A press brake's ram slides on two upright guide bars. Behind each bar a steel keeper, fixed to the ram, stops the ram from leaving it. This part is the sliding face between keeper and bar.

- The keeper is 300 mm high. At the bottom of the stroke its lower end hangs 19 mm below the bar's. Its face can be used from the bar's inboard edge to 43 mm outboard.
- The gap between keeper and bar is 2.05 mm, of which 0.05 mm must remain as play. Shims under the keeper set this play and take up later wear.
- Grease enters through a 6 mm hole in the keeper, at mid-height and 21.5 mm from that edge. It must reach a 6 mm hole through the bar, which strays up to 76.5 mm from the keeper's middle over the stroke.
- Speed is up to 80 mm/s. A 10 kN link force, 87 mm off the ram's axis, tilts the ram against the part.
- Dust and scale are about.
- 400 a year are needed.

The sliding face has to run at low speed without sticking and has to pass grease on to the bar. I use 2 mm PTFE slideway liner, cut to 43 x 300 mm and glued to the keeper. The sheet is etched on one side, because glue doesn't hold on plain PTFE. The glue film, about 0.1 mm, would use up the 0.05 mm of play, so the keeper's shim is chosen after gluing, thick enough to leave 0.05 mm.

A slot 6 mm wide and 200 mm long goes right through the liner, in line with the keeper's grease hole. The bar's hole strays at most 76.5 mm from the middle and the slot reaches 100 mm, so the two stay connected over the whole stroke. At each end 50 mm of closed liner holds the grease in; at the bottom of the stroke 31 mm of the lower 50 mm still lie on the bar.

The tilting moment is 10 kN x 87 mm = 870 N m. Over a lever of about 200 mm it presses the liner's end with 4.4 kN. On some 4,000 mm² that is about 1 N/mm², a light load for this material.

CAD program (build123d, mm):

```python
"""Keeper liner. Origin in the plane of the keeper's face at mid-height, 75 mm outboard of the bar's inboard edge; +x points outboard, and the bar lies toward -y."""

import math
from build123d import *

WAY_X = (-75, 25)
SLIDE_H = 300
LINER_T = 2
KEEPER_OUT = -32
GREASE_X, GREASE_GROOVE = (WAY_X[0] + KEEPER_OUT) / 2, (6, 200)  # the slot's middle, in line with the keeper's grease hole; its width and length
CUT = Mode.SUBTRACT


def both(half):
    return (-half, half)


def oblong(us, vs, r=0):
    return [(us[0], vs[0], r), (us[1], vs[0], r), (us[1], vs[1], r), (us[0], vs[1], r)]


def rounded_path(points, radii, closed):
    """Straight lines through points, with an arc at each corner that has a radius."""
    ends, arcs = [], []
    for k, (p, r) in enumerate(zip(points, radii)):
        if not r:
            ends.append((p, p))
            arcs.append([])
            continue
        back, on = (points[k - 1] - p).normalized(), (points[(k + 1) % len(points)] - p).normalized()
        half = math.acos(back.dot(on)) / 2
        ends.append((p + back * (r / math.tan(half)), p + on * (r / math.tan(half))))
        arcs.append([Edge.make_three_point_arc(ends[k][0], p + (back + on).normalized() * (r / math.sin(half) - r), ends[k][1])])
    edges = []
    for k in range(len(points) - (not closed)):
        a, b = ends[k][1], ends[(k + 1) % len(points)][0]
        edges += arcs[k] + ([Edge.make_line(a, b)] if (b - a).length > 1e-6 else [])
    return Wire(edges)


def outline(spots):
    """A sketch from corners (u, v) or (u, v, radius)."""
    return Face(rounded_path([Vector(*s[:2]) for s in spots], [s[2] if len(s) > 2 else 0 for s in spots], True))


def prism(plane, spots, span, mode=Mode.ADD):
    extrude(plane.offset(span[0]) * outline(spots), span[1] - span[0], dir=plane.z_dir, mode=mode)


def along_y(spots, span, mode=Mode.ADD):
    """Extrudes an (x, z) outline."""
    prism(Plane.XZ, spots, (-span[1], -span[0]), mode)


def along_z(spots, span, mode=Mode.ADD):
    """Extrudes an (x, y) outline."""
    prism(Plane.XY, spots, span, mode)


def block(xs, ys, zs, mode=Mode.ADD):
    along_z(oblong(xs, ys), sorted(zs), mode)


xs = (WAY_X[0], KEEPER_OUT)
ys = (-LINER_T, 0)

r, half = GREASE_GROOVE[0] / 2, GREASE_GROOVE[1] / 2
with BuildPart() as part:
    block(xs, ys, both(SLIDE_H / 2))
    along_y(oblong((GREASE_X - r, GREASE_X + r), both(half), r), ys, CUT)

result = part.part
```
